Children must not reach the button cells in the back of a toy robot's head, so their cover may open only with a tool and may shed no fastener. From the middle of the axis through the head's ears, with y backward and z up, the opening is 26.3 mm wide from z 3.9 to 17.2, with a round bay of 3.5 mm radius at z 2.7; above it a pocket 7.4 mm wide runs up to z 18.3 in front of y 16.35, and in the bay a 6.5 mm recess ends at y 18.8, followed by a 2.8 mm bore to y 14.5 and a pilot for a 2 mm thread. The cover rests on a floor 1.4 mm under the head's skin and, just below the pocket, on a step at y 14.45. It carries a steel strip, 17 x 3.4 x 0.25 mm with a 1.4 mm hole in a tab, 3.6 mm above its middle, against cells that end at y 14.2 at x ±6.5, z 10.4 and push with 1.8 N each, and its outside continues a crest at y 22.8 low down and 21.3 at z 12.5; yearly need: 200,000.

The cover is moulded in ABS, about 26 x 18 mm with a 1.4 mm wall, and its outside carries on the head's relief.

A stiff lug, 7 mm wide and 1.85 mm thick, reaches up to z 18.1 in the pocket. The cover is hooked in and swung shut, so no snap has to bend and tire. The other end takes one screw in a round ear.

That screw has a waist 1.4 mm thick and 6 mm long. The ear's floor is 1.7 mm thick with a 1.7 mm hole: the 2 mm thread is driven through it once, and then the waist floats by 4.3 mm. That is enough to undo 4 mm of thread without losing the screw.

A rib across the inside backs the strip behind both cells, so their push doesn't bow it. A 1.2 mm stud passes through the strip's hole and is heat staked to a 2.1 mm head, which saves a fastener.

The model, in FreeCAD:

```python
"""Battery door."""

import math

import FreeCAD as App
import Part
from FreeCAD import Vector

DRAFT = 1.0
PIN_DRAFT = 0.6
HEAD_BORE_D = 4.1
HEAD_HALF_W, SIDE_LEAN, SIDE_R = 18.8, 5.5, 12
HEAD_REACH = {"top": (27, 1.9), "chin": (21.1, 2.5), "face": (25.4, 2.45), "back": (22, 2.9)}  # from the ear axis, and how full it runs to the sides
HEAD_FULL = {(-1, 1): 2.3, (-1, -1): 2.4, (1, 1): 2.15, (1, -1): 2.2}  # of each quarter of the profile: 2 is an ellipse
CROWN_Y, NOSE_Z, NAPE_Z = -6.2, -1.4, 3
CREST = [(-8, 27.2), (0, 27.1), (6, 26.9), (10.5, 26.2), (14.5, 23.9), (18.3, 18.9), (21.3, 12.5), (22.7, 6), (22.8, 4.6)]  # (y, z) of its top
CREST_W, CREST_FOOT_W = 8.2, 12.4
WING = [(0.84, 112, 0.2), (0.84, 95, 0.35), (0.84, 78, 0.8), (0.84, 58, 1.6), (0.85, 38, 1.1), (0.84, 18, 0.7), (0.78, 4, 0.55), (0.62, 0.5, 0.45), (0.3, 1, 0.2)]  # (share of the half width, degrees up from the back, height)
WING_W = 3.6
BAND_HALF_W, BAND_Z, BAND_PROUD = 15.2, (9, 16.8), 0.5
DOOR_HALF_W = 13
DOOR_Z = (4, 17)
DOOR_EAR_R = 3.4
DOOR_T = 1.4
DOOR_SCREW_Z = 2.7
DOOR_SEAT_Y = 20.5
DOOR_BOSS_Y = 18.8
DOOR_BOSS_D = 6.2
KEEPER_HOLE_D = 1.7
DOOR_LAND = [(0, 16.2), (4, 15.9), (8, 15), (11, 13.6), (13, 12.1), (14.5, 10.1)]  # (x, y)
LUG_W, LUG_Y, LUG_Z = 7, (14.45, 16.3), (14.9, 18.1)  # a stiff lug holds the door's top under the crest
WELL_Z = 10.4
CELL_TOP_Y = 14.2
LINK_L = 17
LINK_T = 0.25
LINK_PIN_Z = 3.6
LINK_PIN_D = 1.2
STAKE_D, STAKE_H = 2.1, 0.45


def tan(degrees):
    return math.tan(math.radians(degrees))


def way(degrees):
    return math.cos(math.radians(degrees)), math.sin(math.radians(degrees))


def steps(first, last, count):
    return [first + (last - first) * k / (count - 1) for k in range(count)]


def both(half):
    """A symmetric run of points from its half; a point on the middle stands once."""
    other = [(-p[0], *p[1:]) for p in half[::-1] if p[0]]
    return other + half if half[0][0] == 0 else half + other


def eased(rows, at):
    """The row at this value of the first column, on curves that pass through the rows without overshoot."""
    rates = [[(v - u) / (b[0] - a[0]) for u, v in zip(a, b)] for a, b in zip(rows, rows[1:])]
    slopes = [rates[0], *([2 * p * q / (p + q) if p * q > 0 else 0 for p, q in zip(a, b)] for a, b in zip(rates, rates[1:])), rates[-1]]
    k = sum(r[0] <= at for r in rows[1:-1])
    h = rows[k + 1][0] - rows[k][0]
    t = (at - rows[k][0]) / h
    return [(1 + 2 * t) * (1 - t) ** 2 * a + t * (1 - t) ** 2 * h * p + t * t * (3 - 2 * t) * b + t * t * (t - 1) * h * q for a, b, p, q in zip(rows[k], rows[k + 1], slopes[k], slopes[k + 1])]


def evenly(rows, count, columns=None):
    """So many rows at even steps along the outline: a loft through uneven sections bulges."""
    run = [0]
    for a, b in zip(rows, rows[1:]):
        run.append(run[-1] + math.dist(a[:columns], b[:columns]))
    return [eased([(s, *row) for s, row in zip(run, rows)], s)[1:] for s in steps(0, run[-1], count)]


def full(degrees, fullness):
    """A point of the unit oval: fullness 2 is a circle, 4 nearly a square."""
    c, s = way(degrees)
    r = (abs(c) ** fullness + abs(s) ** fullness) ** (-1 / fullness)
    return r * c, r * s


def hoop(points):
    curve = Part.BSplineCurve()
    curve.interpolate(Points=points, PeriodicFlag=True, Parameters=[float(k) for k in range(len(points) + 1)])
    return Part.Wire([curve.toShape()])


def arch(points):
    """A smooth curve through the points, closed by a straight line."""
    curve = Part.BSplineCurve()
    curve.interpolate(Points=points, Parameters=[float(k) for k in range(len(points))])
    return Part.Wire([curve.toShape(), Part.makeLine(points[-1], points[0])])


def polygon(points):
    return Part.makePolygon(points + points[:1])


def loft(wires):
    return Part.makeLoft(wires, True, False, False, 8)


def oblong(half_width, z0, z1, y, radius=0.0):
    """A rectangle across the y axis, its corners rounded."""
    w, r = half_width, radius
    if not r:
        return polygon([Vector(-w, y, z0), Vector(w, y, z0), Vector(w, y, z1), Vector(-w, y, z1)])
    k = r * (1 - math.sqrt(0.5))
    ends = [(-w + r, z0), (w - r, z0), (w, z0 + r), (w, z1 - r), (w - r, z1), (-w + r, z1), (-w, z1 - r), (-w, z0 + r)]
    ends = [Vector(x, y, z) for x, z in ends]
    middles = [Vector(x, y, z) for x, z in ((w - k, z0 + k), (w - k, z1 - k), (-w + k, z1 - k), (-w + k, z0 + k))]
    edges = []
    for i, middle in enumerate(middles):
        edges.append(Part.LineSegment(ends[2 * i], ends[2 * i + 1]).toShape())
        edges.append(Part.Arc(ends[2 * i + 1], middle, ends[(2 * i + 2) % 8]).toShape())
    return Part.Wire(edges)


def prism(half_width, z0, z1, y0, y1, draft=DRAFT, radius=0.0):
    """An oblong block, true size at y0 and narrowing by its draft toward y1."""
    inset = abs(y1 - y0) * tan(draft)
    start = oblong(half_width, z0, z1, y0, radius)
    end = oblong(half_width - inset, z0 + inset, z1 - inset, y1, radius - inset if radius else 0.0)
    return Part.makeLoft([start, end], True, True)


def pin_y(at, y0, y1, d, draft=0.0):
    """A round pin, d across at its start and widening by its draft."""
    start, run, length = Vector(at[0], y0, at[1]), Vector(0, math.copysign(1, y1 - y0), 0), abs(y1 - y0)
    if draft:
        shape = Part.makeCone(d / 2, d / 2 + length * tan(draft), length, start, run)
    else:
        shape = Part.makeCylinder(d / 2, length, start, run)
    return shape.rotated(start, run, math.degrees(math.atan2(0.6, 0.8)))


def seat(surface, u, v):
    """The point of a surface at (u, v), and the normal there that points away from the origin."""
    point = surface(u, v)
    normal = (surface(u + 0.01, v) - surface(u - 0.01, v)).cross(surface(u, v + 0.01) - surface(u, v - 0.01)).normalize()
    return point, normal * math.copysign(1, normal.dot(point))


def ridge(seats, profiles, outline=arch):
    """A rib along a row of seats; each profile is (across, height) points."""
    wires = []
    for k, ((origin, normal), profile) in enumerate(zip(seats, profiles)):
        along = seats[min(k + 1, len(seats) - 1)][0] - seats[max(k - 1, 0)][0]
        across = along.cross(normal).normalize()
        wires.append(outline([origin + across * a + normal * h for a, h in profile]))
    return loft(wires)


def bead(width, height, root=0.9):
    """The profile of a rounded rib."""
    return [(side * a * width, h) for side, half in ((-1, ((0.62, -root), (0.46, height * 0.45), (0.28, height * 0.92))), (1, ((0, height), (0.28, height * 0.92), (0.46, height * 0.45), (0.62, -root)))) for a, h in half]


def head_profile(share, proud):
    """How far the head reaches at this share of its half width, and how much of its middle's shape is left there."""
    reach = {k: SIDE_R + (r + proud - SIDE_R) * (1 - abs(share) ** n) ** (1 / n) for k, (r, n) in HEAD_REACH.items()}
    return reach, math.sqrt(1 - share ** 2), CROWN_Y * (1 - share ** 8)


def head_point(share, degrees, proud=0.0):
    """The point of the skin at a share of the half width, so many degrees up from the back."""
    reach, middle, crown = head_profile(share, proud)
    back, up = (1 if v >= 0 else -1 for v in way(degrees))
    c, s = full(degrees, 2 + (HEAD_FULL[back, up] - 2) * middle)
    y0, z0 = crown * (up > 0), (NAPE_Z if back > 0 else NOSE_Z) * middle
    y = y0 + ((reach["back"] if back > 0 else -reach["face"]) - y0) * abs(c)
    z = z0 + ((reach["top"] if up > 0 else -reach["chin"]) - z0) * abs(s)
    return Vector(share * (HEAD_HALF_W + proud + z * tan(SIDE_LEAN)), y, z)


def head_skin(proud=0.0):
    """The head as one solid, grown or shrunk by proud. Its ends, which the ears replace, stand out a little."""
    shares = [way(t)[1] for t in steps(-90, 90, 25)]
    return loft([hoop([head_point(u, t, proud) + Vector(0.4 * int(u * 1.001), 0, 0) for t in range(-50, 310, 10)]) for u in shares])


def helmet():
    """The head with the relief of its back: band, crest and wings."""
    band = head_skin(BAND_PROUD).common(prism(BAND_HALF_W + 0.6, BAND_Z[0] - 1, BAND_Z[1] + 0.4, 8, 26, 4, 1.6))
    tops = evenly(CREST, 16)
    seats = [(Vector(0, y, z), Vector(0, a[1] - b[1], b[0] - a[0]).normalize()) for (y, z), a, b in zip(tops, tops[:1] + tops, tops[1:] + tops[-1:])]
    half = [(CREST_FOOT_W / 2, -3.8), (CREST_W / 2 + 0.35, -0.45), (CREST_W / 2 - 0.15, 0)]
    crest = ridge(seats, [both(half)] * len(seats), polygon)
    rows = evenly([(50 * share, degrees, height) for share, degrees, height in WING], 20, 2)
    wing = ridge([seat(lambda u, t: head_point(u / 50, t), u, t) for u, t, _ in rows], [bead(WING_W, height) for *_, height in rows])
    whole = head_skin()
    for relief in (band, crest, wing, wing.mirror(Vector(0, 0, 0), Vector(1, 0, 0))):
        whole = whole.fuse(relief)
    return whole


def door_prism():
    """The outline of the battery door, with the ear for its screw."""
    plate = prism(DOOR_HALF_W + 0.1, DOOR_Z[0] - 0.05, DOOR_Z[1] + 0.1, 26, 8, PIN_DRAFT, 0.7)
    return plate.fuse(pin_y((0, DOOR_SCREW_Z), 8, 26, 2 * (DOOR_EAR_R - 0.13), PIN_DRAFT))


link_y, stud, screw = CELL_TOP_Y + LINK_T, (0, WELL_Z + LINK_PIN_Z), (0, DOOR_SCREW_Z)
(inner, outer), (root, tip), top = LUG_Y, LUG_Z, DOOR_Z[1] - 0.1
lug = [(18.6, root), (inner, root + 0.1), (inner, top + 0.1), (inner + 0.7, tip), (outer - 0.2, tip), (outer, tip - 0.2), (outer, top), (17.4, top)]

door = helmet().common(door_prism())
door = door.cut(head_skin(-DOOR_T))

# blunts the feather edge along the top
land = [Vector(x, y, DOOR_Z[1] - 3) for x, y in both(DOOR_LAND)]
edge = Part.BSplineCurve()
edge.interpolate(land)
land_face = Part.Face(Part.Wire([edge.toShape(), Part.makeLine(land[-1], land[0])]))
door = door.cut(land_face.extrude(Vector(0, 0, 5)))

# what carries the link strip, and the screw's boss
inside = prism(LINK_L / 2 + 0.2, WELL_Z - 0.8, WELL_Z + 0.8, 22, link_y)
inside = inside.fuse([pin_y(stud, link_y, 22, 2.4, DRAFT), pin_y(screw, DOOR_BOSS_Y, 23, DOOR_BOSS_D - 0.1, DRAFT)])
inside = inside.fuse(prism(0.7, WELL_Z, stud[1], 22, link_y)).removeSplitter()
inside = inside.common(head_skin(-DOOR_T / 2))
door = door.fuse(inside)

door = door.fuse(pin_y(screw, DOOR_SEAT_Y + 0.5, CREST[-1][0] - 0.15, 2 * DOOR_EAR_R - 0.3, -DRAFT))  # the crest runs on round the screw
lug_face = Part.Face(polygon([Vector(-LUG_W, y, z) for y, z in lug]))
door = door.fuse(lug_face.extrude(Vector(2 * LUG_W, 0, 0)).common(prism(LUG_W / 2, 0, 30, 19, 10)))
door = door.fuse(pin_y(stud, link_y + 1, CELL_TOP_Y, LINK_PIN_D))
door = door.fuse(pin_y(stud, CELL_TOP_Y, CELL_TOP_Y - STAKE_H, STAKE_D))
door = door.cut([pin_y(screw, DOOR_SEAT_Y, 26, HEAD_BORE_D, DRAFT), pin_y(screw, 18, 22, KEEPER_HOLE_D)])

result = door.removeSplitter()
Part.show(result)
```
